- Sets the distance between the inner rings of a motor's lower and upper ball bearings, and passes the clamping force between them.
- Datum: the lower bearing's upper face, z = 0. The upper bearing begins at z = 23 mm.
- Inner rings: 12 mm bore, 15.8 mm outside. Only these may be touched, not the shields around them.
- Shaft: 11.99 mm, with a 0.3 mm chamfer at its tip. It is pushed through blind, after this part is shut in between the bearings.
- Housing bore: 22 mm, from z = 0 to 21.8 mm. Above that lies a wave spring with a 19.8 mm bore.
- Clamping force: 1,600 N. It turns with the shaft at up to 8,000 rpm.
- 1,000 a year.

The hard part is the blind shaft. A plain sleeve would drop to the side of the 22 mm bore, and the shaft would hit its end. Two collars of 21.6 mm keep it within 0.2 mm of the axis, less than the shaft's 0.3 mm chamfer, so the shaft finds its way in.

The collars are 2 mm wide and start 2.5 mm from each end. That keeps them off the shields, and 1.3 mm short of the wave spring.

The sleeve between them is 14.5 mm outside with a 12.1 mm bore, which lands on the inner rings only. After its chamfers each end face has about 25 mm², so 1,600 N gives 64 MPa, low for stainless 303. That steel turns freely and needs no coating, which would upset the 23 mm length. It is turned on the bar, parted off and faced.

CAD program (build123d, mm):

```python
"""Spacer."""

from build123d import *

EDGE = 0.3
TUBE_END_AT = 48
BEARING_BORE = 12
BEARING_W = 6
SLIP = 0.1  # on the diameter of what slides over the shaft
SPACER_D = 14.5
COLLAR_D = 21.6  # two collars keep the spacer on the axis while the shaft is out
COLLAR_W = 2
COLLAR_IN = 2.5  # from each end
RETAINER_AT = 0.3
RETAINER_T = 4.2
WASHER_T = 1
SHIM_T = 0.5
CLIP_T = 1  # circlip 12 x 1 with low lugs
CLIP_AT = RETAINER_AT + RETAINER_T
WASHER_AT = CLIP_AT + CLIP_T
SHIM_AT = WASHER_AT + WASHER_T
BEARINGS_AT = (SHIM_AT + SHIM_T, TUBE_END_AT - 2 * BEARING_W, TUBE_END_AT - BEARING_W)
SPACER_AT = BEARINGS_AT[0] + BEARING_W
SPACER_L = BEARINGS_AT[1] - SPACER_AT


def sleeve(outside, bore, length):
    with BuildPart() as tube:
        with BuildSketch():
            Circle(outside / 2)
            Circle(bore / 2, mode=Mode.SUBTRACT)
        extrude(amount=length)
    return tube.part


with BuildPart() as spacer:
    add(sleeve(SPACER_D, BEARING_BORE + SLIP, SPACER_L))
    chamfer(spacer.edges().filter_by(GeomType.CIRCLE), EDGE)
    with Locations((0, 0, COLLAR_IN), (0, 0, SPACER_L - COLLAR_IN - COLLAR_W)):
        add(sleeve(COLLAR_D, SPACER_D, COLLAR_W))
    rims = spacer.edges().filter_by(GeomType.CIRCLE).group_by(SortBy.RADIUS)[-1].sort_by(Axis.Z)
    chamfer([rims[0], rims[-1]], EDGE)

result = spacer.part
```
